A robot hand grips objects against its palm, and this part gives the rigid palm a soft, non-slip face. With x toward the thumb, y to the back and z up from the bench, the finished palm runs smoothly through these levels (z: left, right, front): 31: −31, 31, −28; 53: −46, 43, −31; 80: −44, 49, −23; 101: −41, 51, −11; 110: −40, 51, −7. The wrist joint is at z = 28. Above, a 45° slope (about z = y + 112 in the middle, y + 109 at the sides) must stay free for the closing fingers. The thumb comes out through an opening 41 mm high, with 8 mm corners on the little finger's side only, which runs from x = −8 to about x = 36, is centred on z = 68.5 and tilts 8° upward. Tendon guides lie behind y = −1.5 between x = 7 and 42, above z = 104.5. Fingertips press with up to 6 N, indoors; 100 are needed a year.

The pad has to follow a doubly curved palm and stay on under rubbing fingertips. Polyurethane rubber cast cold onto the printed palm does both, since it takes the shape of its seat and bonds there.

I make it a skin 2.2 mm thick whose outside is the palm's finished surface, so it lies flush in a recess. It starts at the wrist joint, z = 28, and ends near z = 110 on the knuckle slope. There its edge stands square to the slope, so the rubber does not run out to a feather. Between x = 7 and 42 the hidden upper edge stops at y = −1.5, clear of the tendon guides. That cut is upright, so there the rubber does thin to a 45° lip, at most 0.8 mm thick at its edge and sharp near x = 8, which rubbing fingertips may lift. For the edge to stand square there too, the pad must end at z = 107.

The thumb's opening passes through the pad, with its rim rounded to 1.6 mm. On the little finger's side the pad wraps further back than on the thumb's side. The upper corner on the thumb side has a 10 mm radius.

CAD program (CadQuery, mm):

```python
"""Palm pad."""

import math
import cadquery as cq

HINGE_Y = 16  # the plane of all finger hinges
CLAMP_Z = -0.6  # the face on which ligament and back cover lie
NOTCH_GAP = 0.3  # from the hinge to each bevel
SEAM_Y = HINGE_Y + CLAMP_Z  # chassis in front, back cover and knuckle piece behind
WRIST_Z = 28
KNUCKLE_Z = 106.5
PALM_ROWS = [  # z, left, right; front at the little side, middle, thumb side; widest line, back; fullness of the four quarters
    (26, -21, 27, -26, -26, -26, -2, 21, 2, 2, 2, 2),
    (31, -31, 31, -28, -28, -27, 3, 25, 2.3, 2.5, 2.3, 2.2),
    (36, -40, 35, -29, -29, -26, 8, 28, 2.5, 3.3, 2.7, 2.3),
    (43, -45, 39, -29, -30, -26, 11, 30, 2.7, 4, 3, 2.3),
    (53, -46, 43, -28, -31, -27, 13, 31, 2.7, 4.4, 3.2, 2.3),
    (66, -45, 46, -26, -29, -26, 14, 32, 2.7, 4.7, 3.4, 2.3),
    (80, -44, 49, -21, -23, -22, 14, 32, 2.7, 5, 3.5, 2.3),
    (92, -43, 50, -14, -12, -14, 14, 31, 2.9, 5.3, 3.5, 2.3),
    (101, -41, 51, -11, -11, -10, 14, 30, 3.1, 5.6, 3.4, 2.4),
    (110, -40, 51, -7, -7, -6, 14, 29, 3.6, 5.8, 3.3, 2.6),
    (120, -38, 51, -2, -2, -1, 14, 28, 4.2, 5.8, 3.3, 2.9),
    (131, -36, 48, 3, 3, 3, 14, 27, 4.6, 5.8, 3.3, 3.3),
]
PAD_T = 2.2
PAD_TOP, PAD_DROP, PAD_CORNER = 111, 0.7, 10
PAD_EDGE = [(0, PAD_TOP), (-3, 86), (-9, 56), (-11, WRIST_Z - 4)]  # y, z of the pad's edge on the thumb side
PAD_WRAP = 11  # how much further it wraps round the little finger's side
KNUCKLE_LINE = [(-46, 124.6), (-15.5, 126.3), (4.5, 128), (24.7, 128.4), (56, 124.8)]  # x, z of the palm's upper edge
KNUCKLE_LAND = 1.6
PAD_CLEAR = (7, 42, -1.5)  # between these x the pad's hidden edge ends at this y, clear of the long fingers' eyelets
THUMB_AT = (14.5, -20.5, 68.5)
THUMB_LEAN = 8
THUMB_SPLAY = 66
THUMB_ROWS = [  # outer edge x, y; inner edge x, y; front, back, fullness
    (-3, 19.5, -3, -19.5, -13, 9.5, 4),
    (9, 19.5, 6, -19.5, -13, 9.5, 4),
    (21, 16, 13, -20, -12.5, 9.5, 3.6),
    (34, 5, 20, -22, -11, 10, 3.2),
    (46, -12, 29, -29, -9, 10, 3),
    (54, -26, 36, -37, -8, 9.5, 2.8),
    (57, -35, 41, -44, -7.5, 9, 2.7),
]
OPENING_X, OPENING_HIGH, OPENING_R, OPENING_FLOOR, OPENING_BLEND = (-8, 48), 41, 8, -8, 1.6  # the thumb's opening in the palm
FAR = 200


def even(rows, count, span):
    """Rows at even steps, on curves through the given ones that never overshoot. The first span numbers of a row are lengths."""
    steps = [max(abs(v - u) for u, v in zip(a[:span], b[:span])) for a, b in zip(rows, rows[1:])]
    rates = [[(v - u) / h for u, v in zip(a, b)] for a, b, h in zip(rows, rows[1:], steps)]
    slopes = [rates[0], *([2 * p * q / (p + q) if p * q > 0 else 0 for p, q in zip(a, b)] for a, b in zip(rates, rates[1:])), rates[-1]]
    out = []
    for i in range(count):
        s, k = i * sum(steps) / (count - 1), 0
        while k < len(steps) - 1 and s > steps[k]:
            s, k = s - steps[k], k + 1
        t, h = s / steps[k], steps[k]
        out.append([(1 + 2 * t) * (1 - t) ** 2 * a + t * (1 - t) ** 2 * h * p + t * t * (3 - 2 * t) * b + t * t * (t - 1) * h * q
                    for a, b, p, q in zip(rows[k], rows[k + 1], slopes[k], slopes[k + 1])])
    return out


def oval(quarters, count):
    """Evenly spaced points (u, v) round a unit outline, from +v toward -u. A fullness for each quarter: 2 an ellipse, 5 nearly square."""
    out = []
    for k, n in enumerate(quarters):
        turns = [(k + 1 + i / 100) * math.pi / 2 for i in range(101)]
        fine = [(math.cos(t) / (r := (abs(math.cos(t)) ** n + abs(math.sin(t)) ** n) ** (1 / n)), math.sin(t) / r) for t in turns]
        run = [0]
        for a, b in zip(fine, fine[1:]):
            run.append(run[-1] + math.dist(a, b))
        for step in range(count // 4):
            s = run[-1] * 4 * step / count
            i = sum(r <= s for r in run) - 1
            out.append([a + (b - a) * (s - run[i]) / (run[i + 1] - run[i]) for a, b in zip(fine[i], fine[i + 1])])
    return out


def skinned(rings):
    """The smooth solid through rings of points."""
    wires = []
    for ring in rings:
        edge = cq.Edge.makeSpline([cq.Vector(*p) for p in ring], periodic=True, parameters=list(range(len(ring) + 1)))
        wires.append(cq.Wire.assembleEdges([edge]))
    return cq.Workplane(obj=cq.Solid.makeLoft(wires))


def faceted(sections):
    """The ruled solid through polygons."""
    wires = [cq.Wire.makePolygon([cq.Vector(*p) for p in section], close=True) for section in sections]
    return cq.Workplane(obj=cq.Solid.makeLoft(wires, True))


def upright(rows, wall=0, count=22, steepest=3):
    """A body through level rows like PALM_ROWS; with wall, the room that lies so far inside it."""
    rows, rings = even(rows, count, 8), []
    for k, row in enumerate(rows):
        below, above = rows[max(k - 1, 0)], rows[min(k + 1, count - 1)]
        inward = [wall * min(math.hypot(1, (b - a) / (above[0] - below[0])), steepest) for a, b in zip(below, above)]
        z, left, right, little, middle, thumb, widest, back, *n = [v + d * s for v, d, s in zip(row, inward, (0, 1, -1, 1, 1, 1, 0, -1, 0, 0, 0, 0))]
        front = lambda u: middle + (thumb - little) / 2 * (w := math.sin(u * math.pi / 2) / 0.8) + (thumb + little - 2 * middle) / 2 * w * w
        rings.append([((left + right + (right - left) * u) / 2, widest + v * (back - widest if v > 0 else widest - front(u)), z) for u, v in oval(n, 32)])
    return skinned(rings)


def block(x0, x1, y0, y1, z0, z1):
    return cq.Workplane("XY", origin=(x0, y0, z0)).box(x1 - x0, y1 - y0, z1 - z0, centered=False)


THUMB = (
    cq.Location(THUMB_AT)
    * cq.Location((0, 0, 0), (1, 0, 0), -THUMB_LEAN)
    * cq.Location((0, 0, 0), (0, 0, 1), THUMB_SPLAY)
    * cq.Location(cq.Plane((0, 0, 0), (0, -1, 0), (1, 0, 0)))
)
OPENING_WAY = (0, -math.cos(math.radians(THUMB_LEAN)), math.sin(math.radians(THUMB_LEAN)))


def opening():
    """The pocket in the palm that takes the thumb's mount and root."""
    x0, x1 = OPENING_X
    behind_floor = cq.Workplane("XZ", origin=(0, OPENING_FLOOR, 0)).rect(2 * FAR, 2 * FAR).extrude(-FAR)
    behind_thumb = (
        cq.Workplane(cq.Plane(THUMB))
        .workplane(offset=THUMB_ROWS[0][5] + 0.9)
        .rect(2 * FAR, 2 * FAR)
        .extrude(FAR)
    )
    return (
        cq.Workplane(cq.Plane(((x0 + x1) / 2, *THUMB_AT[1:]), (1, 0, 0), OPENING_WAY))
        .workplane(offset=-25)
        .sketch()
        .rect(x1 - x0, OPENING_HIGH)
        .vertices()
        .fillet(OPENING_R)
        .finalize()
        .extrude(50)
        .cut(behind_floor)
        .cut(behind_thumb)
    )


def palm_form():
    """The palm with the thumb's opening, whose rim is rounded."""
    return (
        upright(PALM_ROWS)
        .cut(opening())
        .faces("%BSPLINE")
        .edges()
        .filter(lambda e: e.BoundingBox().ymax < OPENING_FLOOR + 1)
        .fillet(OPENING_BLEND)
    )


def knuckle_bevel():
    """All above the palm's upper edge, and the 45 degree slope in front of it that lets the fingers close."""
    side = [(SEAM_Y + 20, -NOTCH_GAP - KNUCKLE_LAND), (HINGE_Y - KNUCKLE_LAND, -NOTCH_GAP - KNUCKLE_LAND), (HINGE_Y - 40, -NOTCH_GAP - 40), (HINGE_Y - 40, 20), (SEAM_Y + 20, 20)]
    return faceted([[(x, y, z + up) for y, up in side] for x, z in KNUCKLE_LINE])


def under_pad():
    """The palm less the pad's thickness."""
    return upright(PALM_ROWS, PAD_T).cut(knuckle_bevel().translate((0, 0, -PAD_T * math.sqrt(2))))


def palm_pad_zone():
    """The part of the palm that the pad covers."""
    y = PAD_EDGE[0][0]
    outline = (
        cq.Workplane("YZ", origin=(55, 0, 0))
        .moveTo(y, PAD_TOP - PAD_CORNER)
        .spline(PAD_EDGE[1:], tangents=[(0, -1), (-0.1, -1)], includeCurrent=True)
        .lineTo(-60, PAD_EDGE[-1][1])
        .lineTo(-60, PAD_TOP)
        .lineTo(y - PAD_CORNER, PAD_TOP)
        .tangentArcPoint((y, PAD_TOP - PAD_CORNER), relative=False)
        .close()
    )
    way = cq.Vector(-100, PAD_WRAP, 0).normalized() * 110
    zone = cq.Workplane(obj=cq.Solid.extrudeLinear(cq.Face.makeFromWires(outline.val()), way))
    # On the knuckles' slope its edge stands square to the slope
    top = PAD_TOP - PAD_DROP
    edge = [(x, HINGE_Y + NOTCH_GAP - z + top) for x, z in KNUCKLE_LINE]
    slope = faceted([[(x, y - 4, top + 4), (x, y + 25, top - 25), (x, y + 25, top + 4)] for x, y in edge])
    return zone.cut(slope).cut(block(*PAD_CLEAR, FAR, KNUCKLE_Z - 2, FAR))


def above_wrist():
    return block(-FAR, FAR, -FAR, FAR, WRIST_Z, FAR)


def make_palm_pad():
    return (
        palm_form()
        .intersect(palm_pad_zone().intersect(above_wrist()))
        .cut(under_pad())
        .cut(knuckle_bevel())
    )


result = make_palm_pad()
```
